Back wall of a hollow column that carries five spindles, one above the other, on a winding machine. Heights are from the floor, widths from the column's centreline.

- Two side plates, 25 mm thick with outer faces at ±125, butt against its front. They start at 30; the left one ends at 3,715, the right one at 3,830.
- Two beams lie behind it, from 90 to 490 and from 3,350 to 3,700. Each has M20 threads at ±160, at heights 170 and 410, and 3,410 and 3,540.
- Spindles at 750, 1,270, 1,790, 2,310 and 2,830. Fitters must reach each one's lock nut, grease nipple and air union or coupling from behind, through at least 150 × 250.
- One removable cover closes all the openings.
- Cables, together about 55 across, enter the upper beam through an 80 mm hole at height 3,480, on the centreline.
- The spindles push the column sideways with 5.9 kN.
- The column stands on a 30 mm foot plate and carries the upper beam with all that rides on it, up to about 20 kN, acting about 250 mm behind the wall.
- Twelve a year.

The wall has to join the side plates, bolt the column to two beams and still open behind every spindle. I cut it from 20 mm S355 plate by laser, since outline, openings and all but the M6 holes then come in one flat operation and it welds readily to the sides.

The M20 holes lie outside the column's 250 mm width, so the plate grows ears to ±195 at both beams, with sloping edges back to the column. At the top right the ear is wider and runs up to 3,830 with the side plate. Eight screws share the 5.9 kN, about 0.74 kN each. The upper four also carry the 20 kN of the upper beam, 5 kN each, so about 5.1 kN across each screw. As that weight acts 250 mm behind the wall, it also tips the beam back with 5 kN m. Taken by the two screws at 3,540 alone, 130 mm above the lower pair, this pulls each with about 19 kN. An M20 tightened to 100 kN still clamps with 81 kN, and even at a friction of 0.1 that holds 8 kN against the 5.1 kN.

The openings are 180 × 300 with 30 mm corners. Their edges at ±90 stay 10 mm inside the side plates, so the welds there are uninterrupted, and 220 mm of full plate remains between neighbours. Eight M6 threads for the cover sit in full plate above, between and below the openings, at ±80. They are drawn at 6 mm, but stay out of the laser's file: their 5 mm core holes are too small to cut in 20 mm plate, so they are drilled and tapped. An 80 mm hole lets the cables through.

CAD program (FreeCAD, mm):

```python
"""Head back, lying flat: x is the width, with the column's centreline at -1055, y the height from the floor, and z points to the column's front."""

import FreeCAD as App
import Part
from FreeCAD import Vector

FREE = {3: 3.4, 4: 4.5, 5: 5.5, 6: 6.6, 8: 9, 10: 11, 12: 13.5, 16: 17.5, 20: 22}  # clearance holes


def grid(xs, ys):
    return [(x, y) for x in xs for y in ys]


def both(size, middle=0):
    return (middle - size, middle + size)


SPINDLE_PITCH, LOWEST = 520, 750
ROWS = [LOWEST + k * SPINDLE_PITCH for k in range(5)]
GAPS = [z + SPINDLE_PITCH / 2 for z in ROWS[:-1]]
TOP_Z0 = 3350
BOTTOM_Z0 = 90
BOTTOM_Z1 = 490
FOOT = (410, 880, 30)
FOOT_T = FOOT[2]
BUNDLE_D = 80
HEAD_X0 = -1180
HEAD_X1 = -930
HEAD_MID = (HEAD_X0 + HEAD_X1) / 2
SIDE_T = 25
BACK_T = 20
HEAD_TOP = 3715
HEAD_PEAK = 3830
EAR = 70
HEAD_LOW_BOLTS, HEAD_TOP_BOLTS = grid(both(160, HEAD_MID), (170, 410)), grid(both(160, HEAD_MID), (3410, 3540))
HATCH = (180, 300)
HATCH_BOLTS = grid(both(HATCH[0] / 2 - 10, HEAD_MID), [ROWS[0] - HATCH[1] / 2 - 15, *GAPS[1:3], ROWS[-1] + HATCH[1] / 2 + 15])
BEAM_ENTRY = (HEAD_MID, 3480)


def outline(points):
    corners = [Vector(x, y, 0) for x, y in points]
    return Part.Face(Part.makePolygon(corners + corners[:1]))


def block(xs, ys, zs, radius=0):
    box = Part.makeBox(xs[1] - xs[0], ys[1] - ys[0], zs[1] - zs[0], Vector(xs[0], ys[0], zs[0]))
    if radius:
        box = box.makeFillet(radius, [e for e in box.Edges if e.BoundBox.ZLength > 1])
    return box


def through(points, d):
    """Holes through a piece that lies flat."""
    return [Part.makeCylinder(d / 2, BACK_T + 2, Vector(x, y, -1)) for x, y in points]


left, right = HEAD_X0 - EAR, HEAD_X1 + EAR
p = outline([(HEAD_X0, FOOT_T), (HEAD_X1, FOOT_T), (right, BOTTOM_Z0), (right, BOTTOM_Z1), (HEAD_X1, BOTTOM_Z1 + EAR), (HEAD_X1, TOP_Z0 - 20), (right + EAR, TOP_Z0 - 20),
             (HEAD_X1, HEAD_PEAK), (HEAD_X1 - SIDE_T, HEAD_PEAK), (HEAD_X1 - SIDE_T, HEAD_TOP), (HEAD_X0, HEAD_TOP), (left, HEAD_TOP - 150), (left, TOP_Z0), (HEAD_X0, TOP_Z0 - EAR),
             (HEAD_X0, BOTTOM_Z1 + EAR), (left, BOTTOM_Z1), (left, BOTTOM_Z0)]).extrude(Vector(0, 0, BACK_T))
cuts = through(HEAD_LOW_BOLTS + HEAD_TOP_BOLTS, FREE[20])
cuts += through([BEAM_ENTRY], BUNDLE_D)  # cable way
for z in ROWS:
    cuts.append(block(both(HATCH[0] / 2, HEAD_MID), both(HATCH[1] / 2, z), (-1, BACK_T + 1), 30))
cuts += through(HATCH_BOLTS, 6)

result = p.cut(cuts)
Part.show(result)
```
